- A beam across the gantry ties two columns together. This part fixes the beam to each column and lets the crew adjust the distance between the rows.
- Column side: a pad, 250 mm high and 220 mm wide, with four M12 threads, 214 mm apart in height and 186 mm across.
- Tie: a closed 180 mm square tube, lying across the pad's width and joined to this part's middle.
- Adjustment: 6 mm each way along the tie.
- Washers are 24 mm wide; screws come in past the tube.
- Load: 22 kN along the tie for an instant, when a carriage hits its bumper.
- 48 a year.

A flat 15 mm plate of S235 welds directly to the tube. The adjustment turns the four screw holes into slots: 13.5 mm wide for M12, with 12 mm between the end centres, lying along the tie.

Each slot ends 105.75 mm from the middle. On a plate as wide as the pad only 4 mm of steel would remain outside it, so I widen the plate to 244 mm, which leaves 16 mm. The height stays 250 mm. Above and below the tube the washers clear its wall by 5 mm.

Friction must hold the load, because slots don't. Four M12 screws at some 38 kN each, with a friction of 0.2 on bare faces, hold 30 kN against 22.

A 13.5 mm hole in the middle meets the tube's closed wall and has no use here. Laser cutting makes slots and outline together.

The part in FreeCAD (millimetres):

```python
"""Tie plate."""

import FreeCAD as App
import Part
from FreeCAD import Vector

JOINT_L = 250
PLATE_T = 15
JOINT_BOLTS = (214, 186)
TIE_PLATE_W = 244
JOINT_SHIFT = 6
CLEAR = {6: 6.6, 8: 9, 10: 11, 12: 13.5, 16: 17.5, 20: 22}  # ISO 273, medium


def grid(dx, dy, x=0, y=0):
    return [(x + i * dx / 2, y + j * dy / 2) for i in (-1, 1) for j in (-1, 1)]


def slot(shift, d, height):
    """A slot along x, with its end centres at -shift and +shift."""
    r = d / 2
    wire = Part.Wire([
        Part.LineSegment(Vector(-shift, -r, 0), Vector(shift, -r, 0)).toShape(),
        Part.Arc(Vector(shift, -r, 0), Vector(shift + r, 0, 0), Vector(shift, r, 0)).toShape(),
        Part.LineSegment(Vector(shift, r, 0), Vector(-shift, r, 0)).toShape(),
        Part.Arc(Vector(-shift, r, 0), Vector(-shift - r, 0, 0), Vector(-shift, -r, 0)).toShape(),
    ])
    return Part.Face(wire).extrude(Vector(0, 0, height))


length = JOINT_L
width = TIE_PLATE_W
turn = 90

plate = Part.makeBox(length, width, PLATE_T, Vector(-length / 2, -width / 2, 0))
plate = plate.makeFillet(5, [e for e in plate.Edges if e.BoundBox.ZLength > PLATE_T / 2])

holes = [Part.makeCylinder(CLEAR[12] / 2, PLATE_T)]  # no use here: it meets the tube's closed wall
joint_slot = slot(JOINT_SHIFT, CLEAR[12], PLATE_T).rotated(Vector(0, 0, 0), Vector(0, 0, 1), turn)
for x, y in grid(*JOINT_BOLTS):
    holes.append(joint_slot.translated(Vector(x, y, 0)))

result = plate.cut(holes)
Part.show(result)
```
